- Covers a lift's brake on top of a column, and keeps fingers and leads off it.
- Datum: the lift screw's axis, at the top face of the column's plate.
- Inside: a block 96 mm wide, 25 mm to front and rear and 10 mm high; on it a round brake of 46 mm, up to 35 mm high, with screw heads to 38 mm.
- The plate has M3 threads 60 mm to each side and 5 mm behind the axis.
- The brake's lead comes up through a rubber grommet of 9 mm, 2 mm proud, 36 mm left and 35 mm behind.
- Moving neighbours: a mast passes 32 mm ahead, a cable chain 44 mm behind, and a box comes down to 53 mm above the plate.
- No load but a touch; the brake gives off 5 W.
- One a year.

Everything round this hood moves, so its outside is set by gaps. The front stands 29 mm ahead of the axis, 3 mm short of the mast. The back stands 39 mm behind, 5 mm short of the chain. The top is 46 mm high, 7 mm under the box at its lowest.

That leaves room for walls of only 2 mm round the brake. A single shell with a sloped, rounded roof would need a mould or several glued pieces, so I have it sintered in PA12 and painted. It is open below and 110 mm wide. Two ears, 3 mm thick, reach out to the threads, where a key can get at the screws. The rear wall is cut away by an 11 mm round at its foot, so that it does not sit on the grommet.

The model, in FreeCAD:

```python
"""Brake hood.

Drawn where it stands in the whole machine, with its front towards -y and its left towards +x. The brief's datum,
the lift screw's axis at the top face of the plate, lies at (0, -41, 971).
"""

import math

import FreeCAD as App
import Part
from FreeCAD import Vector

SIDES = (-1, 1)


def both(*points):
    """Each point and its twin on the other side."""
    return [(s * x, y, z) for x, y, z in points for s in SIDES]


SHEET = 2
PLATE = 3
CLEAR = {2: 2.2, 2.5: 2.9, 3: 3.4, 4: 4.5, 5: 5.5, 6: 6.6, 10: 10.5}
DECK_Z = 245
FOOT_Z = DECK_Z + PLATE
COLUMN_H = 720
COLUMN_TOP = FOOT_Z + COLUMN_H
CAP_Z = COLUMN_TOP + PLATE
BRAKE_VIA = (36, -6)
GROMMET_FLANGE = 9
HOOD_X = 55
HOOD_EDGE = [(-70, CAP_Z), (-2, CAP_Z), (-2, 998, 4), (-22, 1014, 40), (-70, 1017, 3)]
HOOD_SCREWS = both((HOOD_X + 5, -36, CAP_Z + PLATE))


def outline(points, x):
    """A face square to the x axis through corners (y, z) or (y, z, radius)."""
    corners = [Vector(x, p[0], p[1]) for p in points]
    arcs = []
    for i, p in enumerate(points):
        corner = corners[i]
        if len(p) < 3:
            arcs.append((corner, None, corner))
            continue
        radius = p[2]
        back = (corners[i - 1] - corner).normalize()
        ahead = (corners[(i + 1) % len(corners)] - corner).normalize()
        half = back.getAngle(ahead) / 2
        reach = radius / math.tan(half)
        middle = (back + ahead).normalize() * (radius / math.sin(half) - radius)
        arcs.append((corner + back * reach, corner + middle, corner + ahead * reach))

    edges = []
    for i, (start, middle, end) in enumerate(arcs):
        if middle is not None:
            edges.append(Part.Arc(start, middle, end).toShape())
        edges.append(Part.LineSegment(end, arcs[(i + 1) % len(arcs)][0]).toShape())
    return Part.Face(Part.Wire(edges))


def prism(points, start, end):
    """Extrudes an outline along the x axis."""
    return outline(points, start).extrude(Vector(end - start, 0, 0))


def rounds(places, d, start, end):
    """Cylinders on the z axes of places."""
    return [Part.makeCylinder(d / 2, end - start, Vector(x, y, z + start)) for x, y, z in places]


room = [(-68, CAP_Z), (-4, CAP_Z), (-4, 997, 2), (-22.7, 1012, 38), (-68, 1015, 1)]

hood = prism(HOOD_EDGE, -HOOD_X, HOOD_X)
hood = hood.makeFillet(2, [e for e in hood.Edges
                           if abs(e.CenterOfMass.x) > HOOD_X - 1 and e.CenterOfMass.z > CAP_Z + 1])

ears = Part.makeBox(2 * (HOOD_X + 10), 12, PLATE, Vector(-HOOD_X - 10, -42, CAP_Z))
ears = ears.makeFillet(4, [e for e in ears.Edges if e.BoundBox.ZLength > PLATE / 2])
hood = hood.fuse(ears).removeSplitter()

hood = hood.cut(prism(room, SHEET - HOOD_X, HOOD_X - SHEET))
for hole in rounds(HOOD_SCREWS, CLEAR[3], -PLATE, 0):
    hood = hood.cut(hole)
for hole in rounds([(BRAKE_VIA[0], BRAKE_VIA[1], CAP_Z)], GROMMET_FLANGE + 2, 0, PLATE):
    hood = hood.cut(hole)

result = hood.removeSplitter()
Part.show(result)
```
